To tension our chip conveyor's belt, the head shaft's two bearing housings slide along the casing's outer walls. Each needs a guide above and one below: 800 a year.

Datum is the shaft's axis at its normal setting and the wall's outer face. The housing is centred 18 mm out from the wall, 89 high and 51 long. Its top and bottom have grooves 12 wide, with floors 76 apart. It travels 18 mm back and 30 forward. A lug for the tensioning screw, 35 wide and 116 high, stands across the guides' rear ends, 110 behind the shaft. Chain guard posts, 20 thick, rest on the right upper guide, 58 above the shaft, centred 90 behind it and 55 ahead. A cover on the left leaves 61 above the shaft and 44 out.

The drive chain pulls up with 1,330 N, 354 from the belt's middle; the bearings are at ±304. So the right housing lifts with 1,330 × 658 / 608 = 1,440 N. Coolant splashes are usual.

The housing already has grooves, so each guide is a bar with a tongue. I saw it from bright S235 flat bar and mill the tongue's top and both flanks in one set-up, which keeps them true to each other.

- **Tongue:** 11 mm wide in the 12 mm groove, and 0.25 mm short of its floor. The sideways play allows for paint and for guides that shift a little in welding. The shoulders stay 1.5 mm off the housing, so it bears only on the tongue.
- **Body:** 35 mm wide like the lug, and 12 mm thick, which brings its outer face to 58 mm, where the posts rest. The lift of 1,440 N acts 18 mm from the wall. Counting only the 51 mm beside the housing, that is 1,440 × 18 / (51 × 12² / 6) = 21 N/mm².
- **Length:** 185 mm, from the lug to 75 mm ahead of the shaft. The housing's slide reaches 55.5 mm and the front post 65, so both stay supported.

CAD program (build123d, mm):

```python
"""Take up guide. Origin on the casing's face, level with the shaft and at the guide's mid-length, 17.5 mm behind the shaft; the tongue runs in the housing's groove."""

import math
from build123d import *

CASE_W = 572
HALF = CASE_W / 2
BEARING_X = 304
BEARING_WAYS = 76
BEARING_H = 89
GUIDE_L = 185
GUIDE_W = 35
GUIDE_TOP = 58
GUIDE_TONGUE = 11
GUIDE_PLAY = 0.25
GUIDE_MIDDLE, GUIDE_SHOULDER, GUIDE_TIP = BEARING_X - HALF, BEARING_H / 2 + 1.5, BEARING_WAYS / 2 + GUIDE_PLAY


def outline(corners):
    """A face through corners (u, v) or (u, v, radius)."""
    points, ends, edges = [Vector(*c[:2]) for c in corners], [], []
    for k, corner in enumerate(corners):
        p, r = points[k], corner[2] if len(corner) > 2 else 0
        back, on = (points[k - 1] - p).normalized(), (points[(k + 1) % len(points)] - p).normalized()
        half = math.radians(back.get_angle(on)) / 2
        ends.append((p + back * r / math.tan(half), p + on * r / math.tan(half)))
        if r:
            edges.append(Edge.make_three_point_arc(ends[-1][0], p + (back + on).normalized() * (r / math.sin(half) - r), ends[-1][1]))
    edges += [Edge.make_line(a[1], b[0]) for a, b in zip(ends, ends[1:] + ends[:1]) if (a[1] - b[0]).length > 1e-6]
    face = Face(Wire(edges))
    return face if face.normal_at().Z > 0 else -face


near, far = GUIDE_MIDDLE - GUIDE_TONGUE / 2, GUIDE_MIDDLE + GUIDE_TONGUE / 2
with BuildPart() as guide:
    with BuildSketch(Plane.XZ):
        add(outline([(0, GUIDE_SHOULDER), (near, GUIDE_SHOULDER), (near, GUIDE_TIP), (far, GUIDE_TIP), (far, GUIDE_SHOULDER),
                     (GUIDE_W, GUIDE_SHOULDER), (GUIDE_W, GUIDE_TOP), (0, GUIDE_TOP)]))
    extrude(amount=GUIDE_L / 2, both=True)

result = guide.part
```
